The end of a robotic thumb has a metal core, 7.5 mm round and 27 mm long from its shoulder, with a 2 mm cross hole 23 mm along. Give it a thumb's shape, firmly fixed, so that the silicone skin over it stays on and doesn't turn.

The skin is 1 mm thick and is pulled on from the front. Its inside, relaxed and centred on the core within 1 mm, measures, square to the cross hole and along it:

- 12.2 x 15 mm at 11 mm from the shoulder,
- 13 x 14.4 mm at 23 mm,
- 8.9 x 12 mm at 32 mm,

and it closes beyond 40 mm. Behind the shoulder the skin must be free to slide as the thumb bends. At the pad, 30 mm along, the thumb presses with up to 50 N.

Per year: 30.

The core already carries most of the load, so this is a sleeve that fills out the shape. The bore is 7.53 mm and 28 mm deep, reamed, so the core's full length supports it to just behind the pad. A 2 mm pin through core and sleeve holds it.

The skin decides the outside. Near the shoulder the sleeve is 0.5 mm smaller all round than the skin's inside, so the silicone slides there. From about 23 mm on it swells to 0.42 mm over the relaxed size, which stretches the skin by 6 to 7% and grips it. Toward the end it falls back. As the section isn't round, the skin can't turn on it.

The sleeve is about 38 mm long, and at 11 mm its thinnest wall is 1.8 mm. PA12 is sintered straight to this freeform shape, with no mould.

The model, in CadQuery:

```python
"""Thumb distal."""

import math
import cadquery as cq

FOLD_PITCH = 8
STOP_D = 2
THUMB_JOINT = (118, 31.8)
TANG_D = 7.5
TANG_L = 27
TANG_PIN_X = 23
THUMB_ROWS = [(10, 58, 0, 109, -1, 11), (18, 60, 12, 114.5, 8.5, 17), (26, 74, 26.5, 114, 13, 16.8), (34, 87.5, 36, 113.5, 17.3, 14.8),
              (42, 101, 38.8, 115, 22, 11), (50, 115, 39.5, 121.5, 23.6, 9.7), (58, 128, 38.8, 130, 24.6, 8.5), (66, 140, 40, 141, 25, 8.2),
              (73, 150, 37.2, 149.5, 26.3, 7), (79, 157, 37.3, 156, 28.8, 5.7), (82, 161, 36.4, 160.5, 30.6, 3.8), (83, 162, 35, 161.8, 32.1, 1.9)]
THUMB_FOLDS, THUMB_FOLD_DEPTH = (18, 42), (2.4, 2.2, 1.6)  # the skin's first and last crease, both behind the shoulder; their depth on its outer edge, its sides and its inner edge (the web)
THUMB_COVER_T = 1
THUMB_FIT = [(44, 0.5), (58, 0.5), (66, -0.42), (70, -0.42), (74, -0.1), (78, -0.1)]  # station, and the sleeve's room in the skin there: below zero it stretches the skin, by 7% at most
Z = cq.Vector(0, 0, 1)
RUN = 0.03
LEAD_IN = 0.3


def section(y0, y1, height, n):
    """The outline across x: an ellipse at n = 2, fuller above that. Each half passes through points at equal shares of its length."""
    y, half, quarters = (y0 + y1) / 2, (y1 - y0) / 2, []
    shares = [k / 10 for k in range(11)]
    for high in (height, -height):
        turns = [math.pi * k / 200 for k in range(201)]
        fine = [cq.Vector(0, y + half * math.copysign(abs(math.cos(t)) ** (2 / n), math.cos(t)), high * abs(round(math.sin(t), 9)) ** (2 / n)) for t in turns]
        run = [0]
        for a, b in zip(fine, fine[1:]):
            run.append(run[-1] + (b - a).Length)
        points = [fine[0]]
        for share in shares[1:-1]:
            s = share * run[-1]
            i = max(j for j, r in enumerate(run) if r <= s)
            points.append(fine[i] + (fine[i + 1] - fine[i]) * ((s - run[i]) / (run[i + 1] - run[i])))
        points.append(fine[-1])
        way = Z * math.copysign(run[-1], high)
        curve = cq.Edge.makeSpline(points, tangents=[way, way * -1], parameters=shares, scale=False)
        quarters += [curve.trim(0, 0.5), curve.trim(0.5, 1)]
    return cq.Wire.assembleEdges(quarters)


def between(rows, x):
    """The row at x, on curves that pass through the given rows and never overshoot them."""
    steps = [b[0] - a[0] for a, b in zip(rows, rows[1:])]
    rates = [[(v - u) / h for u, v in zip(a, b)] for a, b, h in zip(rows, rows[1:], steps)]
    slopes = [rates[0], *([2 * p * q / (p + q) if p * q > 0 else 0 for p, q in zip(a, b)] for a, b in zip(rates, rates[1:])), rates[-1]]
    k = max(i for i, row in enumerate(rows[:-1]) if row[0] <= x)
    t, h = (x - rows[k][0]) / steps[k], steps[k]
    return [(1 + 2 * t) * (1 - t) ** 2 * a + t * (1 - t) ** 2 * h * p + t * t * (3 - 2 * t) * b + t * t * (t - 1) * h * q for a, b, p, q in zip(rows[k], rows[k + 1], slopes[k], slopes[k + 1])]


THUMB_TIP = cq.Vector(*THUMB_JOINT, 0)  # the sleeve's origin, on the core's shoulder, in the coordinates of THUMB_ROWS


def make_thumb_distal():
    """A sleeve over the tang."""
    sleeve = cq.Solid.makeLoft([thumb_section(s, THUMB_COVER_T + between(THUMB_FIT, s)[1]) for s in range(44, 79, 2)])
    behind = cq.Workplane("XY").box(20, 30, 30).translate((-10, 0, 0))
    # A bore with a lead-in.
    r, depth = (TANG_D + RUN) / 2, TANG_L + 1
    bore = (
        cq.Workplane("XY")
        .polyline([(0, 0), (0, r + LEAD_IN), (LEAD_IN, r), (depth, r), (depth, 0)])
        .close()
        .revolve(360, (0, 0), (1, 0))
    )
    pin = cq.Workplane("XY", origin=(TANG_PIN_X, 0, -10)).circle(STOP_D / 2).extrude(20)
    return cq.Workplane(obj=sleeve).cut(behind).cut(bore).cut(pin)


def thumb_section(s, wall):
    _, a, b, c, d, half = between(THUMB_ROWS, s)
    first, last = THUMB_FOLDS
    share = math.cos(math.pi * (s - first) / FOLD_PITCH) ** 4 * (s < last + 4)
    _, flank, web = (share * depth for depth in THUMB_FOLD_DEPTH)
    flank /= 2  # the last crease lies only on the web and the sides
    outer, inner = cq.Vector(a, b, 0), cq.Vector(c, d, 0)
    way, reach = (outer - inner).normalized(), (outer - inner).Length / 2
    outline = section(-reach + wall + web, reach - wall, half - wall - flank, 2.1)
    plane = cq.Plane(origin=(outer + inner) * 0.5 - THUMB_TIP, xDir=way.cross(Z), normal=Z)
    return outline.moved(cq.Location(plane))


result = make_thumb_distal()
```
